This part hangs a 33.7 mm steel rail from a greenhouse truss. Take the rail's axis as datum. Two M8 bolts in the truss clamp sit 62 mm outward, at 260 and 310 mm above it. The carriage's wheel covers 40 mm either side of the axis and comes down to 12 mm above it; its guard reaches 50 mm outward and 94 mm up. Keepers and hose rollers pass under the rail, so its underside stays free. A 30 mm square cross tie is welded on between 150 and 180 mm up. In normal running one hanger carries up to 420 N, in wet air with fertiliser. Yearly need: 1,800.

The load has to go round the wheel and its guard, so the hanger is a hook: a short neck out from the rail, then an upright bar. It is laser cut from 8 mm S235 plate and galvanised after it is welded to the rail.

The neck runs from 13 mm below the rail's axis to 4 mm above. That leaves 8 mm to the wheel, and the plate ends above the rail's underside. It is cupped to the rail's radius for the weld. The upright starts 56 mm out, 6 mm clear of the guard, and is 26 mm wide.

At the neck's root, 420 N × 56 mm on a 17 × 8 mm section gives 61 MPa. The inner corner there has a 6 mm radius.

Above the guard there is room inward, so the bar widens to 40 mm from 130 mm up. This puts metal round the two 9 mm bolt holes, which lie on the head's centre line.

The part in build123d (millimetres):

```python
"""Rail hanger."""

from build123d import *

CLEAR = {3: 3.2, 4: 4.5, 5: 5.5, 6: 6.6, 8: 9, 10: 11}
RAIL_D = 33.7
RAIL_R = RAIL_D / 2
HANGER_T, HANGER_NECK, HANGER_BAR, HANGER_OUT, HANGER_RISE = 8, (-13, 4), 26, 82, 330
HANGER_HEAD, HANGER_HEAD_Z, HANGER_BOLTS = 40, 130, (20, 70)  # two M8, this far under the top
out = HANGER_OUT
rise = HANGER_RISE
bolts = HANGER_BOLTS
head = HANGER_HEAD

inner, (low, high) = out - HANGER_BAR, HANGER_NECK
with BuildPart() as plate:
    with BuildSketch() as outline:
        Polygon((0, low), (out, low), (out, rise), (inner, rise), (inner, high), (0, high), align=None)
        fillet(outline.vertices().sort_by_distance((out, low))[0], 20)
        fillet(outline.vertices().sort_by_distance((inner, high))[0], 6)
        if head > HANGER_BAR:
            Polygon((inner, HANGER_HEAD_Z - 20), (inner, rise), (out - head, rise), (out - head, HANGER_HEAD_Z), align=None)
        Circle(RAIL_R, mode=Mode.SUBTRACT)
        for below in bolts:
            with Locations((out - head / 2, rise - below)):
                Circle(CLEAR[8] / 2, mode=Mode.SUBTRACT)
    extrude(amount=HANGER_T / 2, both=True)

result = plate.part
```
